Each actuator carries two mounts for reed switches, slid round a 24 mm plastic neck and clamped by hand. Origin: shaft axis, below the clamp screw; heights are radii, and "forward" runs along the shaft to the output end.

The neck measures 24 mm for 4 mm each way from the origin; forward of that it widens by 1° a side, and rearward a 25 mm rim begins. Over the origin it has a ring groove, 3.6 wide at the mouth and 8 wide below radius 10.2. In the wide part lies a loose steel nut, 5 wide across the shaft and 7.5 along it, between radii 7 and 10.2, which your part must keep from turning. The M2.5 x 8 screw has a head 5 x 2.1; its tip should end at radius 7, and the head should lie sunk.

The switch's foot slides in between neck and mount and needs 2.4 mm of height there. Its screw takes a 2.1 mm hole, 10 mm forward of the clamp screw. Stay within radius 25, the housing's outline.

Loads are finger forces and knocks. 10,000 a year, indoors to 60 °C.

One screw has to hold the mount square, stop the nut and clamp, so the underside does most of the work. A foot hollowed to the neck's 12 mm radius saddles both sides of the groove. From it two prongs, 3.3 long in the 3.6 groove, reach down to radius 8.6. They keep the mount in line with the shaft, and the 5.3 between them traps the nut.

The screw seats at radius 15, so an 8 mm screw ends at 7, and 3 mm of plastic lie under the head. Its 5.4 bore hides the head below the top face at 19.3.

Forward of the foot the head's underside lies at 14.6, which leaves 2.6 over the neck for the switch's foot, but only 2.44 at the head's front end, where the neck has widened to radius 12.16. That is 0.04 more than the switch needs, less than mouldings vary, so raise the underside to 14.8 before the mould is cut. The head is 10 wide and runs from 13 forward to 4.5 rearward. A pocket from below, 2.6 deep, cores out its thick middle. ABS in a two-plate mould with a stepped parting suits the quantity.

The model, in CadQuery:

```python
"""Switch block."""

import math
import cadquery as cq

M25_CLEAR = 2.9
LEAD_IN = 0.3
DRAFT = 1
MOULD_PAIR_PLAY = 0.3
BLEND = 0.5
NECK_D = 24
TRACK_GAP = 3.6
TRACK_R = 10.2
RIM_EDGE = 0.5
MOUNT_W, MOUNT_TOP, MOUNT_UNDER, MOUNT_TIP = 10, 19.3, 14.6, 16.4
MOUNT_FRONT, MOUNT_REAR, MOUNT_STEP = -13, 4.5, 0.6
FOOT_W, FOOT_L = 7.8, 7.6
FORK_L, FORK_TIP = TRACK_GAP - MOULD_PAIR_PLAY, 8.6  # straddles the nut
CLAMP_BORE_D, CLAMP_SEAT = 5.4, 15  # the seat's height above the shaft's axis
SWITCH_Y, SWITCH_HOLE_D = -10, 2.1  # for the switch's forked foot
MOUNT_POCKET, MOUNT_POCKET_Y, MOUNT_POCKET_DEPTH = (6, 3), -6.2, 2.6
NUT_W = 5


def drafted(length, draft=DRAFT):
    return length * math.tan(math.radians(draft))


def rounded_rect(width, length):
    return cq.Sketch().rect(width, length).vertices().fillet(RIM_EDGE)


block = (
    cq.Workplane("XY", origin=(0, (MOUNT_FRONT + MOUNT_REAR) / 2, MOUNT_UNDER))
    .placeSketch(rounded_rect(MOUNT_W, MOUNT_REAR - MOUNT_FRONT))
    .extrude(MOUNT_TOP - MOUNT_UNDER, taper=DRAFT)
)
# the rear end thins toward its tip
block = block.cut(
    cq.Workplane("YZ")
    .polyline([(0, MOUNT_UNDER), (MOUNT_REAR, MOUNT_UNDER), (MOUNT_REAR, MOUNT_TIP)])
    .close()
    .extrude(MOUNT_W, both=True)
)
# and has a step in each side
block = block.cut(
    cq.Workplane("XY")
    .pushPoints([(s * MOUNT_W / 2, 0) for s in (1, -1)])
    .box(2 * MOUNT_STEP, MOUNT_W, MOUNT_TIP, centered=(True, False, False))
)
# the foot saddles the neck on both sides of its groove
foot = (
    cq.Workplane("back", origin=(0, 0, MOUNT_TIP))
    .placeSketch(rounded_rect(FOOT_W, FOOT_L))
    .extrude(MOUNT_TIP - TRACK_R, taper=DRAFT)
)
block = (
    block.union(foot)
    .edges(
        cq.selectors.BoxSelector(
            (-FOOT_W / 2 - 0.1, -FOOT_L / 2 - 0.1, MOUNT_UNDER - 0.1),
            (FOOT_W / 2 + 0.1, FOOT_L / 2 + 0.1, MOUNT_TIP),
        )
    )
    .fillet(BLEND)
)
block = block.cut(cq.Workplane("XZ").circle(NECK_D / 2).extrude(FOOT_L, both=True))

fork_outer = FOOT_W / 2 - drafted(MOUNT_TIP - NECK_D / 2)
fork_inner = (NUT_W + MOULD_PAIR_PLAY) / 2
fork = (
    cq.Workplane("back", origin=(0, 0, NECK_D / 2))
    .pushPoints([(s * (fork_outer + fork_inner) / 2, 0) for s in (1, -1)])
    .rect(fork_outer - fork_inner, FORK_L)
    .extrude(NECK_D / 2 - FORK_TIP, taper=DRAFT)
)
block = (
    block.union(fork)
    .edges(
        cq.selectors.BoxSelector(
            (-fork_inner - 0.3, -1, FORK_TIP - 0.1),
            (fork_inner + 0.3, 1, FORK_TIP + 0.1),
        )
    )
    .chamfer(LEAD_IN)
)

pocket = (
    cq.Workplane("XY", origin=(0, MOUNT_POCKET_Y, MOUNT_UNDER))
    .placeSketch(rounded_rect(*MOUNT_POCKET))
    .extrude(MOUNT_POCKET_DEPTH, taper=DRAFT)
    .faces(">Z")
    .edges()
    .fillet(LEAD_IN)
)
block = block.cut(pocket)

block = (
    block.copyWorkplane(cq.Workplane("XY", origin=(0, 0, MOUNT_TOP)))
    .pushPoints([(0, 0)])
    .cboreHole(M25_CLEAR, CLAMP_BORE_D, MOUNT_TOP - CLAMP_SEAT)
    .pushPoints([(0, SWITCH_Y)])
    .hole(SWITCH_HOLE_D)
)

result = block
```
